Inside a 12 kV breaker's earthed tank, live braids hang too close to the end walls for air alone. Barriers on four steel frames must screen these walls and part the phases. Positions are (back, up) in mm from the corner between front wall and floor.
- Live parts fill 115 to 202 back and 195 to 262 up.
- At the ends they pass a frame's inner face at 69 mm and the wall at 98 mm. An impulse of 75 kV needs 120 mm of air, or a barrier.
- The welded frames have M6 threads at about (36, 73), (272, 103), (36, 361) and (272, 361).
- A bearing housing of 50 mm stands out of the frame at (133, 51).
- Overhead, a plate 371 up is welded to the frame over 152 mm, centred 173 back.
- Dry air, -40 to +40 °C.
- One design for all places, 3,200 a year.

The sheet must be so large that a spark finds no short way round it. It reaches from 16 to 292 mm back and from 57 to 370 mm up, 276 × 313 mm in all. Round its rear edge the way from the live parts to the end wall is √(90² + 66²) + 29 = 140 mm, more than the 120 mm that air alone would need.

I choose GPO-3, a glass-polyester laminate that resists tracking, 3 mm thick. It is routed from flat sheet, so the cut-outs need no tool of their own.

A round recess of 66 mm diameter in the lower edge leaves 8 mm about the bearing housing. The top edge is notched 8 mm deep over 168 mm, so that the sheet lies flat on the frame and not on the weld. The four holes are 7.5 mm for M6, which takes up the welded frame's errors. Flat on both faces, the same piece fits either side of a frame.

CAD program (CadQuery, mm):

```python
"""Barrier. Parts the phases from each other and from the end walls; its top edge is notched for the seam of the doubler, the plate overhead.

x points back and y up; the origin lies 236 mm behind the front wall and 79 mm below the floor."""

import cadquery as cq

TANK_H = 385
WALL = 4
FOOT_H = 75
ROOF_Z = FOOT_H + TANK_H
POLE_X = -63
DOUBLER_W = 152
DOUBLER_T = 6
MAIN_AXIS = (POLE_X - 40, 130)
SNIPE = 8
BARRIER_T = 3
BARRIER_X, BARRIER_Z, BARRIER_CORNER = (-220, 56), (136, ROOF_Z - WALL - DOUBLER_T - 1), 6
BARRIER_LOW = [(-200, 152), (36, 182)]
BARRIER_HIGH = [(-200, 440), (36, 440)]
BARRIER_HOLE = 7.5
HOUSING_D = 50


def pierce(diameter, *places):
    """Round cutters through the sheet, at the given places."""
    return cq.Workplane("XY").pushPoints(places).circle(diameter / 2).extrude(BARRIER_T, both=True)


(front, rear), (low, high) = BARRIER_X, BARRIER_Z
notch = (
    cq.Workplane("XY", origin=(POLE_X, high, 0))
    .box(DOUBLER_W + 2 * SNIPE, 2 * SNIPE, 2 * BARRIER_T)
    .edges("|Z")
    .fillet(BARRIER_CORNER)
)
barrier = (
    cq.Workplane("XY", origin=(front, low, 0))
    .box(rear - front, high - low, BARRIER_T, centered=(False, False, True))
    .edges("|Z")
    .fillet(BARRIER_CORNER)
    .cut(notch)
    .cut(pierce(HOUSING_D + 2 * SNIPE, MAIN_AXIS))
    .cut(pierce(BARRIER_HOLE, *BARRIER_LOW, *BARRIER_HIGH))
)

result = barrier
```
